We need the rear wall of a 600 L wash tank holding alkaline detergent at 60 °C. Heights are from the floor, widths from the cabinet's centreline.

The wall stands on the plinth at 120 and meets the chamber's back sheet at 648. The tank's side sheets butt against its front, their outer faces at ±875; outside them, 25 mm square ribs fill the corners out to ±900. The tank floor meets it at about 152.

A service bay is welded on behind, 332 to 828 inside, with its floor at 155. Water and floating oil must reach it. The surface lies between 275 and 315, and the overflow is at 380. A screen round the pump's suction fills the bay out to 480. A sloping return floor meets the wall at about 505.

At 120 across and 605 high, a 42.4 × 2 pipe arrives on each face, carrying 300 L/min at 3 bar. Build rate: 40 a year.

A flat sheet is enough here, because even at the overflow's height the water stands only 228 mm deep at this wall, or 2.2 kPa. It is laser-cut from 2 mm stainless 304, which withstands hot detergent and welds to the rest of the tank.

The sheet is 1,800 wide, so it runs 25 past each side sheet. That gives a corner weld from outside and a backing for the corner ribs.

The opening to the bay spans 510 to 820. It lies between the screen and the bay's outer wall, and reaches from 155, level with the bay's floor, up to 450. That is above both the working surface and the overflow, so floating oil drifts through, yet it stays under the return floor. At the low level, 5 L/s through 310 × 120 mm moves at 0.13 m/s.

The pipe hole is 38.4, the pipes' own bore. Both pipes butt against the sheet and are welded round, without a step in the flow.

CAD program (FreeCAD, mm):

```python
"""Tank back."""

import FreeCAD as App
import Part
from FreeCAD import Vector

X = Vector(1, 0, 0)
HALF = 900
PLINTH_Z = 120
SILL_Z = 648
TANK = 2
TRAY_Z = 450
BEAM_Z = 580
SPRAY_TUBE = 50
FEED_D = 42.4
FEED_Z = BEAM_Z + SPRAY_TUBE / 2
BAY_Y = (330, 830)
BAY_Z = (155, 620)
SCREEN_Y = 480
PUMP_AT = Vector(2080, 120, 212)


def block(x, y, z):
    """A box over a span of each axis."""
    return Part.makeBox(x[1] - x[0], y[1] - y[0], z[1] - z[0], Vector(x[0], y[0], z[0]))


back = block((-TANK, 0), (-HALF, HALF), (PLINTH_Z, SILL_Z))
back = back.cut(block((-TANK, 0), (SCREEN_Y + 30, BAY_Y[1] - 10), (BAY_Z[0], TRAY_Z)))  # to the service bay
back = back.cut(Part.makeCylinder((FEED_D - 4) / 2, 140, Vector(-70, PUMP_AT.y, FEED_Z), X))

result = back
Part.show(result)
```
